Please draw the blade for the drone's rotors that turn anticlockwise seen from above. Each has two, and the rotor is 140 mm across.

The blade pivots 5.5 mm from the rotor's axis, on an upright metal journal 3.6 mm across and 2.72 high. A 5 mm screw head above keeps it on. It must swing freely to fold, and flings itself out in flight. The top of the motor's bell is 4.2 mm below the journal's foot, and the folded blade passes over it.

A rotor lifts 1.07 N at 9,100 rpm in hover, and its mount is sized for 2.4 N. Top speed is 13,000 rpm. The journal is designed for a pull of 74 N, so keep the blade light. It will hit grass now and then, and owners replace it themselves. We need 120,000 a year of this hand.

A blade that is light, stiff and cheap to replace points to moulded PA6-GF30. From pivot to tip it measures 64.5 mm, which with the 5.5 mm offset makes the 140 mm rotor.

The eye is 5.8 mm across and 2.6 thick, with a 3.7 bore: 0.1 of play on the journal and 0.12 under the screw's head. At 74 N its two sides, 1.05 x 2.6 each, carry about 14 MPa.

Seen from above, the chord is widest, 14.6 mm, at 22 mm from the pivot, and narrows to 3.6 at the tip. Pitch falls from 20° there to 10° at the tip, because the outer part moves faster; the outer two thirds so advance by 63 to 78 mm a turn. The leading edge is the raised one. Thickness drops from 2.5 mm at the root to under 1 at the tip, which saves mass where it pulls most. Both edges keep about 0.56 mm along the thin part, so the mould fills.

The clockwise blade fits the same journal, and a plain blade would show neither its hand nor which face is up. A blade of the wrong hand pushes down instead of up, and the drone can tip over at take-off. So the upper face carries "CCW" in raised letters, 2 mm high and 0.2 proud, between 8 and 13 mm from the pivot. Owners match them to the blade that comes off. The clockwise blade's designer is asked for a "CW" of the same size there, which a plain mirror image of this blade wouldn't give.

The part in build123d (millimetres):

```python
"""Blade CCW."""

import math
from functools import cache
from build123d import *

DRAFT = 0.7
ROTOR_D = 140
BLADE_PIVOT = 5.5
BLADE_EYE = (5.8, 3.7, 2.6)
BLADE = [(1, 5.2, 0, 0, 1.25, 1.25), (7, 7, 0, 10, 1.25, 1), (14, 11.7, 0.3, 21, 1.25, 0.5), (22, 14.6, 0.5, 20, 1.2, 0.35), (32, 14.4, 0.6, 16.5, 1.05, 0.35),
         (43, 12.4, 0.4, 13.5, 0.9, 0.35), (53, 9.8, 0, 11.5, 0.75, 0.35), (60, 7, -0.6, 10.5, 0.65, 0.35), (ROTOR_D / 2 - BLADE_PIVOT, 3.6, -1.2, 10, 0.6, 0.35)]
# The mark on the upper face: its letters' corners, and how far out from the pivot each begins
LETTER_C = [(0, -1, 0.5), (1.2, -1), (1.2, -0.7), (0.3, -0.7, 0.2), (0.3, 0.7, 0.2), (1.2, 0.7), (1.2, 1), (0, 1, 0.5)]
LETTER_W = [(0, 1), (0.4, -1), (0.7, -1), (0.95, 0.25), (1.2, -1), (1.5, -1), (1.9, 1), (1.6, 1), (1.35, -0.25), (1.1, 1), (0.8, 1), (0.55, -0.25), (0.3, 1)]
MARK, MARK_PROUD = [(8, LETTER_C), (9.55, LETTER_C), (11.1, LETTER_W)], 0.2


def outline(points, z=0, at=Plane.XY):
    """A closed wire through corners (x, y) or (x, y, radius)."""
    spots, corners, edges = [Vector(*p[:2], z) for p in points], [], []
    for k, (spot, point) in enumerate(zip(spots, points)):
        back, on = spots[k - 1] - spot, spots[(k + 1) % len(spots)] - spot
        if len(point) == 2 or not point[2]:
            corners.append([spot])
            continue
        half = math.radians(back.get_angle(on)) / 2
        reach = min(point[2] / math.tan(half), 0.49 * back.length, 0.49 * on.length)
        back, on = back.normalized(), on.normalized()
        corners.append([spot + back * reach, spot + (back + on).normalized() * reach * (1 - math.sin(half)) / math.cos(half), spot + on * reach])
    for corner, following in zip(corners, corners[1:] + corners[:1]):
        edges += [Edge.make_three_point_arc(*corner)] if len(corner) == 3 else []
        edges.append(Edge.make_line(corner[-1], following[0]))
    return at * Wire(edges)


def rise(length, angle=DRAFT):
    return abs(length) * math.tan(math.radians(angle))


def turned(profile, at=Plane.XY):
    """Corners (r, z) turned about the plane's normal."""
    return at * Solid.revolve(Face(outline(profile, at=Plane.XZ)), 360, Axis.Z)


def post(x, y, root, tip, d, draft=DRAFT, at=Plane.XY):
    """A round boss or core pin, d across at its tip."""
    return turned([(0, root), (d / 2 + rise(tip - root, draft), root), (d / 2, tip), (0, tip)], at.moved(Location()).shift_origin(at.from_local_coords((x, y, 0))))


def pin(x, y, z0, z1, d, at=Plane.XY):
    return post(x, y, z0, z1, d, 0, at)


def cut(*tools):
    add([solid for tool in tools for solid in tool.solids()], mode=Mode.SUBTRACT)


def join(*features):
    add([solid for feature in features for solid in feature.solids()])


def on_chord(out, lead, angle, across, up):
    """A point of a blade's section: across from its middle, and up from its chord."""
    return Vector(out, lead + across, across * math.tan(math.radians(angle)) + up)


@cache
def make_blade_ccw():
    """Turns anticlockwise seen from above; its middle plane is z = 0."""
    eye, bore, thick = BLADE_EYE
    sections = []
    for out, width, lead, angle, above, below in BLADE:
        land = max(0.28, below * 0.7)
        upper = [on_chord(out, lead, angle, width * part, up) for part, up in ((0.5, land), (0.12, above), (-0.5, land))]
        lower = [on_chord(out, lead, angle, width * part, -down) for part, down in ((-0.5, land), (0.12, below), (0.5, land))]
        sections.append(Wire([Edge.make_spline(upper), Edge.make_line(upper[-1], lower[0]), Edge.make_spline(lower), Edge.make_line(lower[-1], upper[0])]))
    body = Solid.make_loft(sections)
    letters = [Pos(X=out) * Solid.extrude(Face(outline(letter, 0.5)), Vector(0, 0, 2)) for out, letter in MARK]
    with BuildPart() as blade:
        join(body, pin(0, 0, -thick / 2, thick / 2, eye))
        cut(pin(0, 0, -2, 2, bore))
        # A raised copy of the blade trims the letters, so that they follow its upper face
        join(*[letter.intersect(Pos(Z=MARK_PROUD) * body) for letter in letters])
    return blade.part


result = make_blade_ccw()
```
